- Fixed body of a vertical ball-screw axis.
- Datum: screw axis at the bearing cap's plane; y backwards, z up.
- Column: front face at y 17, left side at x -30, M6 slot nuts at x ±15, z -124 and 16.
- Two rails, 12 x 150 mm: centres x ±30, seats at y -10, M3 every 25 mm from z -124.5 to 0.5.
- Bearing pair below the datum: 14 mm across, 10 mm long, clamped by a cap with M2 screws at x ±9. Thrust peaks at 420 N.
- Moving nut block: 28 mm wide, back at y 9.5. Its top reaches z -27 and its flange's underside z -106; hard stops 2.5 mm beyond.
- A 12 mm coupling turns above the bearings.
- Motor plate at z 29: M4 screws at x ±34, y -2 and 10.
- Limit switches on a side face at x 42: M2 at y 6.2, z -87.5, -78, -51, -41.5.
- Annual need: one.

Rails and screw must stay parallel, so their seats are milled in one block of 6061-T6, 84 mm wide and 168 mm high.

A channel 42 mm wide runs up the front for the nut block. It leaves a 6 mm wall against the column, which the M6 screws clamp, and 1.5 mm behind the nut block. The channel ends in a bulkhead 24.5 mm thick that carries the bearings. The bulkhead's underside is also the upper hard stop. A screw head at x 9 in the channel is the lower one.

The bearing seat is 9.9 mm deep, so the 10 mm pair stands 0.1 mm proud and the cap clamps it. A second pocket above gives room for the coupling.

An edge 1.5 mm high locates the left rail, and the right one is set parallel to it. A 2 mm ledge at the back lies against the column's left side and sets the body upright.

The model, in build123d:

```python
"""Z body. Its origin is on the screw's axis, in the thrust face."""

from build123d import *

UP = (0, 0, 1)
RIGHT = (1, 0, 0)
FRONT = (0, -1, 0)
BACK = (0, 1, 0)
SIDES = (-1, 1)
PITCH = {2: 0.4, 2.5: 0.45, 3: 0.5, 4: 0.7, 5: 0.8, 6: 1.0, 8: 1.25}
CLEAR = {2: 2.4, 2.5: 2.9, 3: 3.4, 4: 4.5, 5: 5.5, 6: 6.6, 8: 9}
HEAD = {2: 3.8, 2.5: 4.5, 3: 5.5, 4: 7, 5: 8.5, 6: 10, 8: 13}
LEAD_IN = 0.4  # chamfer at the mouth of a seat
POINT = 0.3  # height of a 118 degree drill point over its diameter
Z_RANGE = (-5, 50)
SWITCH_BEYOND, STOP_BEYOND = 1, 2.5  # limit switches and hard stops, past each end of travel
Z_NUT_FLANGE = (27, 18, 4)
SCREW_BEARING = (5, 14, 5)  # a matched angular-contact pair, face to face, with its preload ground in
SEAT_DEPTH = 9.9
SEAT_SHOULDER_D = 11.4
CAP_PITCH = 18
Z_STANDOFF = 39
SWITCH_PITCH = 9.5
SWITCH_TRIP = 11.75
DOG_GAP = 13.2  # from a dog to the switch's holes: 1.3 of overtravel
COLUMN_W = 60
COLUMN_FRONT = 126
SLOT_X = 15
Z_FACE = 70
Z_PLATE_T = 8
DOG_PIN = (44.5, 3, 24)
CARRIAGE_BACK = Z_FACE + 2 * Z_PLATE_T
Z_RAIL_X = 30
Z_RAIL_Z = 225
Z_RAIL_L = 150
Z_RAIL_W = 12
Z_RAIL_PITCH = 25
BLOCK_H = 13
Z_SEAT = CARRIAGE_BACK + BLOCK_H
Z_SCREW_Y, Z_MOTOR_Z = 109, 326
Z_THRUST = Z_MOTOR_Z - Z_STANDOFF
Z_BODY_HALF, Z_BODY_Z, Z_CHANNEL_HALF, Z_BODY_WALL, Z_BODY_R, Z_EDGE_H = 42, (148, 316), 21, 6, 4.25, 1.5
Z_LEDGE_H, Z_STOP_X = 2, 9  # the ledge lies against the column's side; a screw's head in the channel is the lower hard stop
Z_BODY_BOLTS = (163, 303)
Z_SWITCH_Y = Z_FACE + Z_PLATE_T + DOG_PIN[2] + DOG_GAP
Z_NUT_Z = 200
Z_BRACKET_H = 20
Z_MOUNT_SCREWS = (34, 8)


def span(half, middle=0):
    return middle - half, middle + half


def grid(pitch_x, pitch_y, middle=(0, 0)):
    return [(middle[0] + s * pitch_x / 2, middle[1] + t * pitch_y / 2) for s in SIDES for t in SIDES]


def row(length, pitch, middle=0):
    """Places of the holes along a rail."""
    count = round(length / pitch)
    return [middle + (k - (count - 1) / 2) * pitch for k in range(count)]


def seat(point, way=UP):
    """The place of a screw whose head faces that way."""
    return Plane(point, z_dir=way).location


def slab(x, y, z, r=0, mode=Mode.ADD, on=Plane.XY):
    """A rectangle x by y, with corners of radius r, extruded from z[0] to z[1]."""
    with BuildSketch(on.offset(z[0])) as outline:
        with Locations(((x[0] + x[1]) / 2, (y[0] + y[1]) / 2)):
            if r:
                RectangleRounded(x[1] - x[0], y[1] - y[0], r)
            else:
                Rectangle(x[1] - x[0], y[1] - y[0])
    extrude(outline.sketch, amount=z[1] - z[0], dir=on.z_dir, mode=mode)


def pocket(x, y, z, r=0, on=Plane.XY):
    slab(x, y, z, r, Mode.SUBTRACT, on)


def turned(profile, mode=Mode.ADD):
    """A closed profile of (diameter, z), revolved about z."""
    with BuildSketch(Plane.XZ) as half:
        Polygon(*[(d / 2, z) for d, z in profile], align=None)
    return revolve(half.sketch, Axis.Z, mode=mode)


def holes(steps, points, face=UP):
    """Holes of (diameter, depth) steps, at points of a face that looks that way."""
    profile = [(0, 0), *[(d, -depth) for d, depth in steps]]
    cutter = turned(profile + ([(0, profile[-1][1])] if steps[-1][0] else []), Mode.PRIVATE)
    with Locations(*[seat(p, face) for p in points]):
        add(cutter, mode=Mode.SUBTRACT)


def through(d, depth):
    return [(d, 0), (d, depth)]


def tapped(m, depth):
    core, drilled = m - PITCH[m], depth + 3 * PITCH[m]
    return [(m, 0), (m, depth), (core, depth), (core, drilled), (0, drilled + POINT * core)]


def led_in(steps, width=LEAD_IN):
    """The same hole with a chamfer at its mouth."""
    d = steps[0][0]
    return [(d + 2 * width, 0), (d, width), *steps[1:]]


def bearing_seat(thrust, wall):
    """The seat of a screw's bearing pair and the threads of its cap, in the thrust face."""
    way, d = tuple(thrust.z_dir), SCREW_BEARING[1]
    holes(led_in([(d, 0), (d, SEAT_DEPTH), (SEAT_SHOULDER_D, SEAT_DEPTH), (SEAT_SHOULDER_D, wall)], 0.3), [thrust.origin], way)
    holes(tapped(2, 6), [thrust.from_local_coords((s * CAP_PITCH / 2, 0, 0)) for s in SIDES], way)


def switch_places(middle, travel, dog):
    """Where an axis's two limit switches sit, about the middle of the travel of a dog of that width."""
    return [middle + s * ((travel + dog) / 2 + SWITCH_BEYOND - SWITCH_TRIP) for s in SIDES]


def switch_holes(places):
    return [p + s * SWITCH_PITCH / 2 for p in places for s in SIDES]


Z_SWITCHES = switch_places(Z_NUT_Z + sum(Z_RANGE) / 2, Z_RANGE[1] - Z_RANGE[0], DOG_PIN[1])
Z_FLANGE_Z = Z_NUT_Z - Z_BRACKET_H / 2
Z_CHANNEL_TOP = Z_NUT_Z + Z_BRACKET_H / 2 + Z_RANGE[1] + STOP_BEYOND  # the upper hard stop
Z_STOP = (Z_STOP_X, Z_FLANGE_Z - Z_NUT_FLANGE[2] + Z_RANGE[0] - STOP_BEYOND - HEAD[4] / 2)
Z_RAIL_HOLES = [(s * Z_RAIL_X, z) for s in SIDES for z in row(Z_RAIL_L, Z_RAIL_PITCH, Z_RAIL_Z)]
Z_BOLTS = [(s * SLOT_X, z) for s in SIDES for z in Z_BODY_BOLTS]
Z_MOUNT_HOLES = grid(2 * Z_MOUNT_SCREWS[0], 1.5 * Z_MOUNT_SCREWS[1], (0, Z_MOUNT_SCREWS[1] / 2))


def at_height(points, z):
    return [(x, y, z) for x, y in points]


y0, y1 = Z_SEAT - Z_SCREW_Y, COLUMN_FRONT - Z_SCREW_Y
z0, z1 = (z - Z_THRUST for z in Z_BODY_Z)
depth = (Z_BODY_WALL - y1, -y0)
with BuildPart() as part:
    slab(span(Z_BODY_HALF), (y0, y1), (z0, z1))
    slab((-Z_BODY_HALF, -Z_RAIL_X - Z_RAIL_W / 2), (y0 - Z_EDGE_H, y1), (z0, z1))  # reference edge of the left rail
    slab((-Z_BODY_HALF, -COLUMN_W / 2), (y1, y1 + Z_LEDGE_H), (z0, z1))
    for ends in ((Z_BODY_Z[0] - 2 * Z_BODY_R, Z_CHANNEL_TOP), (Z_THRUST, Z_MOTOR_Z)):
        pocket(span(Z_CHANNEL_HALF), [z - Z_THRUST for z in ends], depth, Z_BODY_R, Plane.XZ)
    bearing_seat(Plane.XY, Z_THRUST - Z_CHANNEL_TOP)
    holes(through(4, Z_BODY_WALL), [(Z_STOP[0], y1, Z_STOP[1] - Z_THRUST)], BACK)
    holes(tapped(3, 6), [(x, y0, z - Z_THRUST) for x, z in Z_RAIL_HOLES], FRONT)
    holes(through(CLEAR[6], Z_BODY_WALL), [(x, y1, z - Z_THRUST) for x, z in Z_BOLTS], BACK)
    holes(tapped(4, 10), at_height(Z_MOUNT_HOLES, z1))
    holes(tapped(2, 5), [(Z_BODY_HALF, Z_SWITCH_Y - Z_SCREW_Y, z - Z_THRUST) for z in switch_holes(Z_SWITCHES)], RIGHT)

result = part.part
```
